At each end of a 90 A battery, two parallel cells must feed a circuit board that lies below them. Take the datum midway between the cells, on their lower end faces. The cells stand at x ±11.3 mm and are reached through 7.4 mm holes in a plastic plate 1.5 mm thick. The board's two power bushes have flanges 7 mm across, with their faces 6.4 mm lower, at x ±7 and y 11.7; M3 screws come up through them into nuts, held in pockets under the plate that open 0.6 mm above the flanges, and the board must stay removable. With two to a battery, 60,000 are needed a year.

The current has to drop from the cells to the board in a short space, so I make the conductor one bent strip of nickel-plated copper, 0.5 mm thick. Stamping blanks, dimples and bends it in one die.

A bar 32.6 x 10 mm lies under the plate. Two dimples, 1.5 mm high, reach through the holes and are laser-welded to the cells. From the bar's edge a foot 22 mm wide steps down 4.4 mm, with inside bends of 0.5 mm radius. It carries the full 90 A through 11 mm².

The foot lies flat on both bushes and has two 3.4 mm holes for the screws, so the joint can be undone. The two bushes share the current, and their screws clamp the foot and stop it from turning. A 2 mm hole in the middle of the bar takes the die's pilot.

The model, in CadQuery:

```python
"""Terminal link. It joins the end pair; toward +y it steps down to the foot that is screwed to the board.
z = 0 is the bar's underside, 2 mm below the cells' end faces."""

import cadquery as cq

PITCH = 22.6
PAIRS, PITCH_Y = 6, 23.4
ROW_X = PITCH / 2
END_Y = PITCH_Y * (PAIRS - 1) / 2
PAIR_Y = [k * PITCH_Y - END_Y for k in range(PAIRS)]
GAP_Y = [y + PITCH_Y / 2 for y in PAIR_Y[:-1]]
LINK_T, LINK_BAR, LINK_CORNER, LINK_BEND = 0.5, 10, 2, 0.5
LINK_W = PITCH + LINK_BAR
DIMPLE_D, PILOT_D = 4, 2  # the dimples reach through the deck to the cells
TERMINAL_X, TERMINAL_Y, FOOT_W, FOOT_TOE, FOOT_NECK = 7, GAP_Y[-1], 22, 4, 1  # each terminal's foot takes two M3 screws
BUSH_FLANGE = 1
BOARD_Z, BOARD_T = 12.5, 1.2
DECK_Z = 19.6
DECK_T = 1.5
BOARD_TOP = BOARD_Z + BOARD_T
FOOT_Z = BOARD_TOP + BUSH_FLANGE
M3_CLEAR = 3.4


def dimples(places, z):
    """The cones of a link's dimples, standing on z."""
    cone = cq.Solid.makeCone(DIMPLE_D / 2 + DECK_T, DIMPLE_D / 2, DECK_T)
    return (
        cq.Workplane("XY", origin=(0, 0, z))
        .pushPoints(places)
        .eachpoint(lambda loc: cone.moved(loc), useLocalCoordinates=True)
    )


TERMINAL_DIMPLES = [(ROW_X, 0), (-ROW_X, 0)]
FOOT_DROP, FOOT_REACH = DECK_Z - LINK_T - FOOT_Z, END_Y - TERMINAL_Y

start, outer = LINK_BAR / 2 + FOOT_NECK, LINK_BEND + LINK_T
leg, toe = start + LINK_BEND, FOOT_REACH + FOOT_TOE

bar = (
    cq.Workplane("XY")
    .box(LINK_W, LINK_BAR, LINK_T, centered=(True, True, False))
    .edges("|Z")
    .fillet(LINK_CORNER)
    .faces(">Z")
    .workplane()
    .hole(PILOT_D)
    .union(dimples(TERMINAL_DIMPLES, LINK_T))
    .cut(dimples(TERMINAL_DIMPLES, 0))
)

foot = (
    cq.Workplane("YZ")
    .moveTo(start, 0)
    .lineTo(LINK_BAR / 2, 0)
    .lineTo(LINK_BAR / 2, LINK_T)
    .lineTo(start, LINK_T)
    .tangentArcPoint((leg + LINK_T, -LINK_BEND), relative=False)
    .lineTo(leg + LINK_T, outer - FOOT_DROP)
    .tangentArcPoint((leg + outer, LINK_T - FOOT_DROP), relative=False)
    .lineTo(toe, LINK_T - FOOT_DROP)
    .lineTo(toe, -FOOT_DROP)
    .lineTo(leg + outer, -FOOT_DROP)
    .tangentArcPoint((leg, outer - FOOT_DROP), relative=False)
    .lineTo(leg, -LINK_BEND)
    .tangentArcPoint((start, 0), relative=False)
    .close()
    .extrude(FOOT_W / 2, both=True)
)

screws = (
    cq.Workplane("XY", origin=(0, FOOT_REACH, -FOOT_DROP))
    .pushPoints([(way * TERMINAL_X, 0) for way in (1, -1)])
    .circle(M3_CLEAR / 2)
    .extrude(LINK_T)
)

result = bar.union(foot).cut(screws)
```
